The hub joins a bought drive wheel to its axle on a small tugger. Distances run outward from the axle's shoulder, in mm.

1. Axle: 20 diameter, 37 long beyond a 25 mm shoulder. Its key is 6 wide and 25 long, centred at 18, and stands 2.5 proud. A 29 mm washer and an M6 screw close the end.
2. Wheel: bore 40; an 8 mm web whose inner face lies at 27; six M6 screws from outside on a 90 circle.
3. Room: the wheel is hollow to 114 diameter inside its web. Fixed screw heads reach just past the shoulder, from radius 23 outward.
4. Torque 13 N m at peak, both ways; wheel load 220 N.
5. The wheel must come off without disturbing the axle.

80 a year, indoors.

All seats are round about one axis, so the hub is turned from 6061-T6 and its keyway broached through.

The inner boss is 40 across and so passes inside the fixed screw heads at radius 23. A flange of 104 then carries the wheel. It fits the 114 hollow and leaves 4 mm of metal outside each M6 thread. At 8 mm thick it gives the screws more than a diameter of thread. A spigot of 39.95 beyond the flange centres the wheel, so the screws only clamp.

The hub is 38 long, 1 more than the shaft, so the end washer presses on the hub and not on the axle.

At 13 N m the key pushes with 1,300 N on 2.5 x 19 mm, or 27 MPa, which this alloy carries easily. Powder coat protects the outside, with the seats masked to keep their fit.

The model, in CadQuery:

```python
"""Wheel hub. z runs outward along the axle from the tugger's middle; the axle's shoulder lies at z = 127."""

import cadquery as cq

WHEEL_S = (125, 165)
WHEEL_WEB = (154, 162)
WHEEL_PCD = 90
WHEEL_BOLTS = 6
PILOT_D = 40
HUB_S, HUB_FLANGE_D, HUB_FLANGE_T = 127, 104, 8
BEARING_BORE = 20
GEAR_BORE = 15
AXLE_KEYS = [(GEAR_BORE, 5, 3, 50, 40), (BEARING_BORE, 6, 3.5, 145, 25)]  # DIN 6885: shaft, width, depth, middle, length


def chamfered(d, z0, z1, c=0.5):
    return [(d - 2 * c, z0), (d, z0 + c), (d, z1 - c), (d - 2 * c, z1)]


HUB_PROFILE = [(PILOT_D - 1, HUB_S), (PILOT_D, HUB_S + 0.5), (PILOT_D, WHEEL_WEB[0] - HUB_FLANGE_T), *chamfered(HUB_FLANGE_D, WHEEL_WEB[0] - HUB_FLANGE_T, WHEEL_WEB[0]),
               (PILOT_D - 0.05, WHEEL_WEB[0]), (PILOT_D - 0.05, WHEEL_S[1] - 1), (PILOT_D - 2.05, WHEEL_S[1]),
               (BEARING_BORE, WHEEL_S[1]), (BEARING_BORE, HUB_S)]

d, width, depth = AXLE_KEYS[1][:3]

keyway = (
    cq.Workplane("XY", origin=(0, 0, HUB_S))
    .box(d / 2 - depth + width + 0.3, width, WHEEL_S[1] - HUB_S, centered=(False, True, False))
)

wheel_holes = (
    cq.Workplane("XY", origin=(0, 0, WHEEL_WEB[0] - HUB_FLANGE_T))
    .polarArray(WHEEL_PCD / 2, 0, 360, WHEEL_BOLTS)
    .circle(6 / 2)
    .extrude(HUB_FLANGE_T)
)

hub = (
    cq.Workplane("XZ")
    .polyline([(diameter / 2, z) for diameter, z in HUB_PROFILE])
    .close()
    .revolve(360, (0, 0, 0), (0, 1, 0))
    .faces("<Z")
    .edges(cq.selectors.RadiusNthSelector(0))
    .chamfer(0.5)
    .cut(keyway)
    .cut(wheel_holes)
)

result = hub
```
